Design the pin on which a mobile robot's drive-wheel arm swings a few degrees up and down. Measured from the outer face of the first of two 6 mm steel cheeks, the second cheek's outer face is at 104 mm; both have reamed 12 mm holes. Between them the arm turns on two 12 mm bronze bushes centred at 15.5 and 88.5 mm. If a heavily loaded wheel skids sideways, the bushes press on the pin with 1,500 N each, in opposite directions. The pin goes in from the first cheek's side, where there is free room; beyond the second cheek a wall stands 12 mm away. It must come out again for service. Floor dust reaches it. We build 40 a year.

The worst case is the skid. The cheeks support the pin 98 mm apart, so each takes 1,500 × 73/98 = 1,117 N, and with a lever of 12.5 mm the bending moment is 14 N m. On an 11.95 mm pin that is 83 MPa, which C45 carries easily. The diameter leaves 0.05 mm of play in the reamed holes.

A 19 mm head, 4 mm thick, stops the pin at the first cheek. At the other end a 9 mm groove for a snap-on clip starts 105 mm from the head, which leaves about 1 mm of end play and keeps the notch outside the loaded length. The pin ends at 109.3 mm, so it stays clear of the wall, and a 1 mm chamfer leads it through the bushes. It is turned from bar and blackened against rust.

The model, in OpenSCAD:

```openscad
// Pivot pin. z = 0 is the underside of its head, which stops at the first cheek's outer face; the shank runs from there to negative z.

$fn = 96;

LEAD = 0.5;
SWING_W = 78;
SWING_LAND = 5;
SWING_PIN = 12;

PIVOT_L = SWING_W + 2 * SWING_LAND;  // the arm's tube, which holds the bushes, stands out of the arm's two side plates for its fillet welds
BUSH_FLANGE = 1.5;
HANGER_T = 6;
HANGER_PLAY = 0.5;
HANGER_W = PIVOT_L + 2 * (BUSH_FLANGE + HANGER_PLAY + HANGER_T);  // over the outer faces of the two hangers, the 6 mm cheeks that hold the pin
PIN_GROOVE = [9, -HANGER_W - 2.3, -HANGER_W - 1];  // DIN 6799

HEAD_D = 19;
HEAD_T = 4;
TIP = 3;  // from the groove to the pin's end
TIP_CHAMFER = 1;

module pivot_pin_profile() {
    r = (SWING_PIN - 0.05) / 2;
    groove = PIN_GROOVE[0] / 2;
    z0 = PIN_GROOVE[1];
    z1 = PIN_GROOVE[2];
    head = HEAD_D / 2;
    polygon([
        [0, z0 - TIP],
        [r - TIP_CHAMFER, z0 - TIP], [r, z0 - TIP + TIP_CHAMFER],
        [r, z0], [groove, z0], [groove, z1], [r, z1],
        [r, 0], [head, 0],
        [head, HEAD_T - LEAD], [head - LEAD, HEAD_T],
        [0, HEAD_T]
    ]);
}

rotate_extrude() pivot_pin_profile();
```
